A toy robot's eyes and its infrared receiver look out through one wide visor in the helmet. We need 100,000 a year. It must look nearly black, let red eye light through and pass 940 nm.

Take heights from the opening's lower edge, x from the centreline, and depth forward from the helmet's seam. The opening is an oval with a flattened foot, 65 wide and 28.3 high. The helmet's surface lies 42 forward at its lower middle, 28 at its upper middle and 25 at its outer ends.

Fixing places inside, all for 2.3 mm tapping screws:
- two bosses at x ±14, height −7, faces 25.2 forward; their screws also hold a diffuser and a board, together under 10 g, behind the visor's fixing, whose rear face must lie 23.6 forward;
- the crest's screw at x 0, height 34.5, where a gap from 10 to 11.6 forward is free.

The visor goes in from behind, shows no fixing from the front, and must survive 850 mm drops.

Tinted polycarbonate gives the dark look, passes infrared and is tough in a drop. The face follows the helmet's curve with a 1.8 mm wall and 0.1 mm of play round its edge. Along the foot the shelf's draft lifts the edge, and the gap grows to 0.28 mm at the middle.

No fixing may show, so everything sits behind the edges. Below, a shelf 1.6 thick runs back and carries two lugs. They lie between the bosses and the diffuser, so the two screws there hold visor, diffuser and board together.

Above, a stay just over 8 mm wide and 1.6 thick runs back from the upper edge to an eye that fills the 1.6 mm gap at the crest. The helmet's own screw clamps it. Three points, two low and one high, keep the visor from rocking when a finger pushes on it.

The shelf's upper and lower faces have draft and the lugs lie square to the fore-and-aft draw, so the mould needs no slides. The shelf's two ends are 13 mm long and would drag in the mould if they ran straight back, so each leans in by 0.6° toward the rear, 0.13 mm over its length.

The part in build123d (millimetres):

```python
"""Visor. Dark red, and clear to infrared. A shelf behind its lower edge carries two lugs, and a stay behind its upper edge an eye for the crest's screw.
The front is toward -y, with the helmet's seam at y = 0; the opening's lower edge lies at z = 165.5."""

import math
from functools import cache
from build123d import *

FRONT, REAR = -1, 1  # the helmet's halves part on the plane y = 0
WALL = 1.8  # shells
THIN = 1.6  # small mouldings
PLAY = 0.1  # a side, between mouldings
DRAFT, LEAST_DRAFT = 1.0, 0.6
CLEAR = 2.6
JOINT_Y = -10  # rear face of the gap at the crest's screw


def ring(z, half, depth, full=2.0, rise=0, notch=0, x=0):
    """A level row of a skin: half its width at the seam, its depth from the seam, how full it is (2 is an ellipse), how far it rises toward its nose, and the notch in the nose."""
    return x + half, z, x - half, z, depth, full, rise, notch


HELMET_MID = 165
HELMET_ROWS = [(126, 28.5, 36, 2.1, 25), (140, 33.7, 38.3, 2.1, 32), (152, 37, 40.3, 2.15, 36), (165, 39, 42, 2.2, 38.3), (177, 39, 41, 2.25, 38.3),
               (187, 35.3, 35.7, 2.25, 35), (194, 29, 28, 2.2, 29), (199, 20.5, 20, 2.1, 21), (202, 11, 11, 2, 11.5), (203, 4, 4, 2, 4)]
HELMET = {FRONT: tuple(ring(z, a, d, n) for z, a, d, n, _ in HELMET_ROWS), REAR: tuple(ring(z, a, d, 2.15) for z, a, _, _, d in HELMET_ROWS)}
VISOR_LINE = [(0, 193.8), (10, 193), (17.5, 191), (24.5, 187.8), (30, 183), (32.5, 176.5), (31.7, 170.6), (28, 166.7), (21, 165.5), (11, 165.5), (0, 165.5)]
CREST_SCREW = (0, 200)
VISOR_STAY_W = 8
EYE_SCREWS = [(14, 158.5), (-14, 158.5)]
EYE_SEAT_Y = -25.2
EYE_X = 14


def smooth(rows, count):
    """Rows at even steps, on curves through the given ones."""
    steps = [math.dist(a[:5], b[:5]) for a, b in zip(rows, rows[1:])]
    rates = [[(v - u) / h for u, v in zip(a, b)] for a, b, h in zip(rows, rows[1:], steps)]
    slopes = [rates[0], *([(p * k + q * h) / (h + k) for p, q in zip(a, b)] for a, b, h, k in zip(rates, rates[1:], steps, steps[1:])), rates[-1]]
    out = []
    for i in range(count):
        s, k = i * sum(steps) / (count - 1), 0
        while k < len(steps) - 1 and s > steps[k]:
            s, k = s - steps[k], k + 1
        t, h = s / steps[k], steps[k]
        out.append([(1 + 2 * t) * (1 - t) ** 2 * a + t * (1 - t) ** 2 * h * p + t * t * (3 - 2 * t) * b + t * t * (t - 1) * h * q for a, b, p, q in zip(rows[k], rows[k + 1], slopes[k], slopes[k + 1])])
    return out


def section(row, side, taper, mid, across):
    """Points of one half section, from one step behind the seam round the nose and back. taper narrows it away from the seam, for draft."""
    x0, z0, x1, z1, depth, full, rise, notch = row
    points = []
    for k in range(-1, across + 2):
        c, s = math.cos(math.pi * k / across), math.sin(math.pi * k / across)
        q = (abs(c) ** full + abs(s) ** full) ** (-1 / full)
        narrow = 1 - taper * depth * s * q
        x, z = (x0 + x1 + (x0 - x1) * c * q * narrow) / 2, (z0 + z1 + (z0 - z1) * c * q * narrow) / 2 + rise * s * q
        y = (depth - notch * math.exp((2 - math.hypot(x, 2)) / 11)) * s * q
        points.append(Vector(x, side * y, z if mid is None else mid + (z - mid) * narrow))
    return points


def bow(points):
    """A curve through the points of a half section, closed behind the seam."""
    return Wire([Edge.make_spline(points, parameters=list(range(len(points)))), Edge.make_line(points[-1], points[0])])


def lofted(grid, side, offset):
    """The solid through rows of points, moved outward by offset: a number, or a function of the place in the grid."""
    wires, last, edge = [], len(grid) - 1, len(grid[0]) - 1
    for i, row in enumerate(grid):
        moves = []
        for k in range(edge + 1):
            normal = (row[min(k + 1, edge)] - row[max(k - 1, 0)]).cross(grid[min(i + 1, last)][k] - grid[max(i - 1, 0)][k]).normalized()
            outward = normal if k == 0 and normal.dot(row[0] - row[-1]) > 0 or k and normal.dot(before) > 0 else -normal
            before = outward
            moves.append(outward * (offset(i / last, k / edge) if callable(offset) else offset))
        if i in (0, last):  # the ends stay flat
            flat = (row[-1] - row[0]).cross(row[edge // 2] - row[0]).normalized()
            mean = sum(m.dot(flat) for m in moves) / len(moves)
            moves = [m + flat * (mean - m.dot(flat)) for m in moves]
        points = [p + m for p, m in zip(row, moves)]
        wires.append(bow(points))
    return Solid.make_loft(wires)


def block(x0, x1, y0, y1, z0, z1):
    return Solid.make_box(abs(x1 - x0), abs(y1 - y0), abs(z1 - z0), Plane((min(x0, x1), min(y0, y1), min(z0, z1))))


def half_space(side, lean=0):
    return Rot(lean, 0, 0) * block(-300, 300, 0, 300 * side, -300, 300)


@cache
def skin(rows, side, offset=0.0, taper=0.0007, mid=None, count=16, across=16, lean=0):
    """The front or rear half of a sculpted body, offset from its outside."""
    return lofted([section(r, side, taper, mid, across) for r in smooth(rows, count)], side, offset) & half_space(side, lean)


def beyond(plane, side=0, offset=0.0, draft=DRAFT):
    """All that lies past a plane along its normal. On a half shell the face leans in from the seam by the draft."""
    normal = plane.z_dir + Vector(0, side * math.tan(math.radians(draft)), 0)
    return Plane(plane.origin + plane.z_dir * offset, x_dir=plane.x_dir, z_dir=normal).location * block(-200, 200, -200, 200, 0, 200)


def mirrored(line):
    return [(-x, v) for x, v in line]


def helmet_skin(side, offset):
    return skin(HELMET[side], side, offset, mid=HELMET_MID)


def visor_prism(offset):
    with BuildPart() as prism:
        with BuildSketch(Plane.XZ):
            with BuildLine():
                middle = (VISOR_LINE[0][1] + VISOR_LINE[-1][1]) / 2
                half, high = max(x for x, _ in VISOR_LINE), VISOR_LINE[0][1] - middle
                line = [(x * (1 + offset / half), middle + (z - middle) * (1 + offset / high)) for x, z in VISOR_LINE]
                Spline(*line, *mirrored(line)[-2:0:-1], periodic=True)
            make_face()
        extrude(amount=60)
    return prism.part


def visor_stay(low, high):
    """The strip from the visor's upper edge back to the crest's screw, between two heights over its top face"""
    with BuildPart() as stay:
        for y, wide, rise in ((JOINT_Y - 24, VISOR_STAY_W + 0.9, -0.8), (JOINT_Y, VISOR_STAY_W + 0.1, 0.8)):
            with BuildSketch(Plane.XZ.offset(-y)):
                with Locations((0, VISOR_LINE[0][1] + rise + low)):
                    Rectangle(wide, high - low, align=(Align.CENTER, Align.MIN))
        loft(ruled=True)
    return stay.part


low = VISOR_LINE[-1][1] + PLAY
under_shelf = Plane((0, EYE_SEAT_Y, low), x_dir=(1, 0, 0), z_dir=(0, 0, -1))
with BuildPart() as room:
    add(helmet_skin(FRONT, PLAY - WALL))
    shelf = block(-EYE_X - 5, EYE_X + 5, -60, EYE_SEAT_Y + THIN, low - 2, low + 3) & beyond(under_shelf, FRONT, -THIN, LEAST_DRAFT)
    ends = [Plane((way * (EYE_X + 4), EYE_SEAT_Y + THIN, low), x_dir=(0, 0, 1), z_dir=(way, 0, 0)) for way in (1, -1)]
    add(shelf - [beyond(end, REAR, 0, LEAST_DRAFT) for end in ends], mode=Mode.SUBTRACT)  # the shelf's ends lean in toward the rear, for draft
with BuildPart() as visor:
    add(helmet_skin(FRONT, PLAY))
    add(visor_prism(-PLAY), mode=Mode.INTERSECT)
    add([room.part, beyond(under_shelf, FRONT, 0, LEAST_DRAFT)], mode=Mode.SUBTRACT)
    with BuildSketch(Plane.XZ.offset(-EYE_SEAT_Y)):
        for x, z in EYE_SCREWS:
            with Locations((x, z)):
                Circle(3.5)
                Rectangle(7, low + THIN / 2 - z, align=(Align.CENTER, Align.MIN))
                Circle(CLEAR / 2, mode=Mode.SUBTRACT)
    extrude(amount=-THIN)
    add(visor_stay(-THIN, 0) & helmet_skin(FRONT, -0.6))
    with BuildSketch(Plane.XZ.offset(-JOINT_Y)):
        with Locations(CREST_SCREW):
            Circle(VISOR_STAY_W / 2)
            Rectangle(VISOR_STAY_W, CREST_SCREW[1] - VISOR_LINE[0][1], align=(Align.CENTER, Align.MAX))
            Circle(CLEAR / 2, mode=Mode.SUBTRACT)
    extrude(amount=THIN)

result = visor.part
```
